This left wall of a cassette carries one edge of thirteen 0.44 kg frames (380 mm across flats, 1.5 thick), in slots whose middles stand at pitch 10 from 32.7 mm (lowest ledge 30.2), the frames' centre 197.2 mm inside its outer face. Heights are from its underside, depths from that centre: it runs −193 to 194; screws join bases (M4, height 7, at −88, −46, 66, 122), a bridge (M5, 182.5, at −49, 11), a frame stop (M3, 23.5 and 158, at 105) and a rear panel (M3, 25 and 160.5); a 5 mm cover lies at 166.5 under M3 screws at −169 and 176; 5 mm stacking pins enter top and bottom at 0; a conveyor guide needs 3×13.5 mm of the lower outer edge. At −115 an 11.6 mm catch bar, guided by a 4 mm shoulder screw, drops 5.7 mm to height 9 on a sprung 4×34 mm shoe; 300 a year, clean room.

Thirteen ledges must agree with each other, so I mill the wall from 6063-T6 plate, all slots from one zero, and anodise it against wear and washing.

Slots are 5 mm wide and flare to 7.4 at the mouth. They stop 6.5 mm from the outer face, which gives a centred frame 0.7 mm of side play and about 10.8 mm of ledge. Ribs reach 18 mm from the outer face; rail and lip are 12.

The cover slides into a 10 mm high groove that leaves a 3 mm neck. Screw heads sink into counterbores, so the outer face stays clear.

The catch bar's track is 12 mm wide and leaves a 3.3 mm web, a weak place. Beside it the slot bottoms fall 0.6 mm over 10 mm, so a frame's edge cannot catch on the track. A window gives access to the shoe's screw, and an upright slot guides the shoulder screw. The rail is slotted 11.5 mm deep for the shoe, with a blind hole above for its spring.

The part in build123d (millimetres):

```python
"""Left plate."""

from build123d import *

HEIGHT = 188.5
FRONT, REAR = -193, 194  # SEMI G77: front face 193 from the frames' centre
PLATE_T, WALL_T, NECK_T = 18, 12, 3  # side plate over the ribs, at rail and lip, behind the top cover
DECK_Z, LEDGE_Z, LIP_Z = 19, 166.5, 176.5
NOSE, CORNER = PLATE_T - WALL_T, 1.5  # front chamfers of the ribs, and of rail and lip
RAIL_H, REBATE = 13.5, 3
SLOTS, PITCH, FIRST_SLOT, SLOT_W, WEB_T, FLARE = 13, 10, 32.7, 5, 6.5, 1.2
SLOT_ZS = [FIRST_SLOT + i * PITCH for i in range(SLOTS)]
TAP_DRILL = {3: 2.5, 4: 3.3, 5: 4.2}
CLEARANCE = {3: 3.4, 4: 4.5, 5: 5.5}
COUNTERBORE = {3: 6, 4: 8, 5: 9.5}
TAP_RUNOUT, REAM_RUNOUT, REAM_STOCK, PRESS = 2.5, 1, 0.2, 0.03
STACK_D = 5
STACK_DEPTH = 8
STACK_X = 7.5
SOCKET_W, SOCKET_H, SOCKET_X = 5.5, 7, 4.7
FRONT_BASE_Y = -67
FRONT_SCREW_PITCH = 42
REAR_BASE_Y = 94
REAR_SCREW_PITCH = 56
BASE_SCREW_Z = 7
BASE_SCREW_SEAT = 7.5
BASE_SCREW_YS = [y + s * pitch / 2 for y, pitch in ((FRONT_BASE_Y, FRONT_SCREW_PITCH), (REAR_BASE_Y, REAR_SCREW_PITCH)) for s in (-1, 1)]
BRIDGE_Y = -19
BRIDGE_H = HEIGHT - LIP_Z
KEEPER_PITCH = 60
BRIDGE_SCREW_SEAT = 5.5
BRIDGE_SCREW_YS, BRIDGE_SCREW_Z = [BRIDGE_Y + s * KEEPER_PITCH / 2 for s in (-1, 1)], LIP_Z + BRIDGE_H / 2
COVER_T = 5
LEFT_CLAMP_YS = (-169, 176)
CLAMP_X = 7
CLAMP_L = 14
CLAMP_RELIEF = 1.2
CUSHION_T = 2
SQUEEZE = 0.5
RECESS_DEPTH = 3.5
CUSHION_Z = LEDGE_Z + COVER_T - RECESS_DEPTH
CLAMP_BORE = HEIGHT - CLAMP_L - (CUSHION_Z + CUSHION_T - SQUEEZE)
PANEL_SCREW_X = PLATE_T / 2
PANEL_SCREW_ZS = (25, 160.5)
PANEL_THREAD = 8
STOP_Y = 105
STOP_SCREW_ZS, STOP_SCREW_SEAT = (23.5, 158), 4.5
COMB_Y, TRACK_W, TRACK_X, TRACK_Z, TRACK_R = -115, 12, 3.3, 9, 2.5
RAMP_L, RAMP_DEPTH = 10, 0.6  # the slot bottoms fall toward the track, so no frame catches on it
COMB_PLAY = 0.2
GAP_ABOVE = 3.2
COMB_DROP, COMB_RISE = GAP_ABOVE + SLOT_W / 2, 0.5
SHOE_X = 4.8
SHOE_T = 4
SHOE_L = 34
SHOE_H = 11
STEM_W = 11
STEM_TOP = 25.5
SHOE_Y, SHOE_SLOT_W = COMB_Y + (STEM_W - SHOE_L) / 2, SHOE_T + 2 * COMB_PLAY
NEST_D = 4.2
NEST_HIGH = 27
GUIDE_Z, GUIDE_SLOT_W, GUIDE_RECESS_W, GUIDE_RECESS = 160.5, 4.2, 7.5, 1.7  # the guide screw's slot in the outer face
GUIDE_SLOT_L, GUIDE_SLOT_Z = COMB_DROP + 4 * COMB_RISE, GUIDE_Z - COMB_DROP / 2
SIDE_SCREWS = [(3, STOP_SCREW_SEAT, [(STOP_Y, z) for z in STOP_SCREW_ZS]),
               (4, BASE_SCREW_SEAT, [(y, BASE_SCREW_Z) for y in BASE_SCREW_YS]),
               (5, BRIDGE_SCREW_SEAT, [(y, BRIDGE_SCREW_Z) for y in BRIDGE_SCREW_YS])]


def facing(point, normal):
    """The place of a hole or screw on a face."""
    return Plane(origin=point, z_dir=normal).location


def tapped_hole(size, depth):
    Hole(size / 2, depth)
    Hole(TAP_DRILL[size] / 2, depth + TAP_RUNOUT)


def dowel_hole(size, depth):
    Hole((size - PRESS) / 2, depth)
    Hole((size - REAM_STOCK) / 2, depth + REAM_RUNOUT)


def side_plate(clamp_ys):
    """What both side plates share: the outer face on x = 0, the ribs toward +x."""
    with BuildPart() as plate:
        with BuildSketch(Plane.XZ.offset(-REAR)):
            Polygon((0, 0), (WALL_T, 0), (WALL_T, DECK_Z), (PLATE_T, DECK_Z), (PLATE_T, LEDGE_Z), (NECK_T, LEDGE_Z),
                    (NECK_T, LIP_Z), (WALL_T, LIP_Z), (WALL_T, HEIGHT), (0, HEIGHT), align=None)
        extrude(amount=REAR - FRONT)
        with BuildSketch():  # chamfered nose
            Polygon((WALL_T, FRONT), (PLATE_T, FRONT), (PLATE_T, FRONT + NOSE), align=None)
        extrude(amount=HEIGHT, mode=Mode.SUBTRACT)
        with BuildSketch(Plane.XY, Plane.XY.offset(LIP_Z)):  # corners of rail and lip
            with Locations((WALL_T, FRONT)):
                RegularPolygon(CORNER, 4)
        extrude(amount=DECK_Z, mode=Mode.SUBTRACT)
        with BuildSketch(Plane.YZ.offset(WEB_T)):  # slots with flared mouths
            with Locations([(FRONT, z) for z in SLOT_ZS]):
                Rectangle(REAR - FRONT, SLOT_W, align=(Align.MIN, Align.CENTER))
                RegularPolygon(SLOT_W / 2 + FLARE, 4)
        extrude(amount=PLATE_T, mode=Mode.SUBTRACT)
        with BuildSketch(Plane((WALL_T + NOSE / 2, FRONT + NOSE / 2, 0), x_dir=(0, 0, 1), z_dir=(1, 1, 0))):
            with Locations([(z, 0) for z in SLOT_ZS]):  # the flare goes on along the nose
                RegularPolygon(SLOT_W / 2 + FLARE, 4)
        extrude(amount=NOSE, both=True, mode=Mode.SUBTRACT)
        with BuildSketch(Plane.YZ.offset(SOCKET_X)):  # socket for the pin of the cassette below
            SlotOverall(2 * SOCKET_H, SOCKET_W, rotation=90)
        extrude(amount=WALL_T, mode=Mode.SUBTRACT)
        for size, seat, places in SIDE_SCREWS:
            with Locations([facing((0, y, z), (-1, 0, 0)) for y, z in places]):
                CounterBoreHole(CLEARANCE[size] / 2, COUNTERBORE[size] / 2, seat)
        with Locations([(CLAMP_X, y, HEIGHT) for y in clamp_ys]):
            CounterBoreHole(3 / 2, COUNTERBORE[3] / 2, CLAMP_BORE, HEIGHT - LIP_Z)
            Hole(CLEARANCE[3] / 2, CLAMP_BORE + CLAMP_RELIEF)
        with Locations((STACK_X, 0, HEIGHT)):
            dowel_hole(STACK_D, STACK_DEPTH)
        with Locations([facing((PANEL_SCREW_X, REAR, z), (0, 1, 0)) for z in PANEL_SCREW_ZS]):
            tapped_hole(3, PANEL_THREAD)
    return plate.part


with BuildPart() as plate:
    add(side_plate(LEFT_CLAMP_YS))
    with Locations((0, FRONT, 0)):  # rebate along the conveyor rail
        Box(REBATE, REAR - FRONT, RAIL_H, align=Align.MIN, mode=Mode.SUBTRACT)
    with BuildSketch(Plane.YZ.offset(TRACK_X)):  # the comb's track, open at the top
        with Locations((COMB_Y, TRACK_Z)):
            RectangleRounded(TRACK_W, HEIGHT, TRACK_R, align=(Align.CENTER, Align.MIN))
    extrude(amount=PLATE_T, mode=Mode.SUBTRACT)
    with BuildSketch(*[Plane((WEB_T, COMB_Y, z)) for z in SLOT_ZS]):  # ramps in the slot bottoms
        Polygon((0, TRACK_W / 2 + RAMP_L), (-RAMP_DEPTH, TRACK_W / 2), (-RAMP_DEPTH, -TRACK_W / 2), (0, -TRACK_W / 2 - RAMP_L), align=None)
    extrude(amount=SLOT_W / 2, both=True, mode=Mode.SUBTRACT)
    with BuildSketch(Plane.YZ):
        with Locations((COMB_Y, TRACK_Z)):  # window for the shoe's screw
            RectangleRounded(TRACK_W, STEM_TOP + COMB_RISE - TRACK_Z, TRACK_R, align=(Align.CENTER, Align.MIN))
        with Locations((COMB_Y, GUIDE_SLOT_Z)):
            SlotCenterToCenter(GUIDE_SLOT_L, GUIDE_SLOT_W, rotation=90)
    extrude(amount=TRACK_X, mode=Mode.SUBTRACT)
    with BuildSketch(Plane.YZ):  # recess for the guide screw's head
        with Locations((COMB_Y, GUIDE_SLOT_Z)):
            SlotCenterToCenter(GUIDE_SLOT_L, GUIDE_RECESS_W, rotation=90)
    extrude(amount=GUIDE_RECESS, mode=Mode.SUBTRACT)
    with BuildSketch(Plane((SHOE_X + SHOE_T / 2, SHOE_Y, 0))):  # slot for the shoe
        SlotCenterToCenter(SHOE_L, SHOE_SLOT_W, rotation=90)
    extrude(amount=SHOE_H + COMB_RISE, mode=Mode.SUBTRACT)
    with Locations(facing((SHOE_X + SHOE_T / 2, SHOE_Y, 0), (0, 0, -1))):
        Hole(NEST_D / 2, NEST_HIGH)

result = plate.part
```
